One of two uprights that carry a camera crane's tilting arm. Take the tilt axis as datum. Below it stands a box with a flat side from 205 to 273 mm down, 160 mm wide at the foot. Its upper corners are cut off at a slant: one edge runs from 50 mm out at the top to 80 mm out at 235 mm down, the other from 47 mm out to 80 mm out at 249 mm down. The side has M6 threads at ±30 and ±68 mm, 260 down, and at ±58 mm, 231 down. The upright holds a 6005 bearing (47 mm outside, 12 mm wide), fitted from outside under a 66 mm cap whose six M4 screws lie on a 28 mm radius. An M12 index bolt, 160 mm below the axis, pins the arm level. The arm's side passes 5 mm inside the plane of the box's face. The bearing carries 590 N, and the bolt 820 N once the camera head is off. It works outdoors; 150 a year are needed.

The bearing seat must stand square to the box's face, so I mill the piece from 15 mm 6061-T6 plate with a flat inner face and bore the seat in it. That face keeps the full 5 mm to the arm. The seat is 12 mm deep, which leaves a 3 mm lip with a 41 mm hole behind the outer ring.

The outline is 160 mm wide on the box and tapers in straight lines to a 42 mm radius round the axis, which leaves 18.5 mm of metal round the bearing. Two windows and an eye lighten the middle. The legs beside the windows stay about 12 mm wide, and the plate is solid round the M12 thread. The bolt's 820 N act 160 mm from the axis, so 131 N m reach the wide foot. Six M6 screws with sunk heads hold it there.

The part in CadQuery (millimetres):

```python
"""Plain cheek."""

import math
import cadquery as cq

CLEAR = {6: 6.6}
COUNTERBORE = {6: 11}
BEARINGS = {"6005": (25, 32, 47, 12)}  # bore, inner ring, outside, width
LEAD = 0.5
BOX_L = 160
BOX_LOW = -273
TILT_LOCK_Z = -160
CHEEK_IN, CHEEK_T, CHEEK_R, CHEEK_KNEE = 65, 15, 42, -220
CHEEK_OUT = CHEEK_IN + CHEEK_T
CHEEK_SCREWS = [(68, -260), (30, -260), (58, -231)]
CHEEK_WINDOW, CHEEK_EYE = [(9, -139), (52, -139), (44, -82), (9, -95)], [(30, -42), (34, -64), (0, -78)]
CAP_SCREW_R = 28
SIDES = (-1, 1)


def symmetric(half):
    """An outline from its right half."""
    return half + [(-x, z) for x, z in half[::-1] if x]


def tangent(point, radius):
    """Where a line from a point below touches the right side of a circle round the origin."""
    angle = math.atan2(point[1], point[0]) + math.acos(radius / math.hypot(*point))
    return radius * math.cos(angle), radius * math.sin(angle)


def pairs(points):
    return [(s * x, z) for x, z in points for s in SIDES]


def opening(corners):
    """A window through the cheek, with rounded corners."""
    return (
        cq.Workplane("XZ", origin=(0, -CHEEK_IN, 0))
        .polyline(corners)
        .close()
        .extrude(CHEEK_T)
        .edges("|Y")
        .fillet(6)
    )


CHEEK_BOLTS = pairs(CHEEK_SCREWS)
TILT_BORE, _, TILT_SEAT, TILT_WIDTH = BEARINGS["6005"]


def make_plain_cheek():
    knee = (BOX_L / 2, CHEEK_KNEE)
    x, z = tangent(knee, CHEEK_R)
    outside = cq.Workplane("XZ", origin=(0, -CHEEK_OUT, 0))
    knees = cq.selectors.BoxSelector(
        (-BOX_L, -CHEEK_OUT - 1, CHEEK_KNEE - 1), (BOX_L, -CHEEK_IN + 1, CHEEK_KNEE + 1)
    )
    window = opening(CHEEK_WINDOW)

    body = (
        cq.Workplane("XZ", origin=(0, -CHEEK_IN, 0))
        .moveTo(BOX_L / 2, BOX_LOW)
        .lineTo(*knee)
        .lineTo(x, z)
        .threePointArc((0, CHEEK_R), (-x, z))
        .lineTo(-BOX_L / 2, CHEEK_KNEE)
        .lineTo(-BOX_L / 2, BOX_LOW)
        .close()
        .extrude(CHEEK_T)
        .edges("|Y")
        .edges(knees)
        .fillet(40)
        .edges("|Y and <Z")
        .fillet(3)
        .cut(opening(symmetric(CHEEK_EYE)))
        .cut(window)
        .cut(window.mirror("YZ"))
    )
    return (
        body.copyWorkplane(outside)
        .cboreHole(TILT_SEAT - 6, TILT_SEAT, TILT_WIDTH)
        .edges(cq.selectors.NearestToPointSelector((0, -CHEEK_OUT, 0)))
        .chamfer(LEAD)
        .copyWorkplane(outside)
        .polarArray(CAP_SCREW_R, 0, 360, 6)
        .hole(4)
        .copyWorkplane(outside)
        .pushPoints(CHEEK_BOLTS)
        .cboreHole(CLEAR[6], COUNTERBORE[6], 6)
        .copyWorkplane(outside)
        .pushPoints([(0, TILT_LOCK_Z)])
        .hole(12)
    )


result = make_plain_cheek()
```
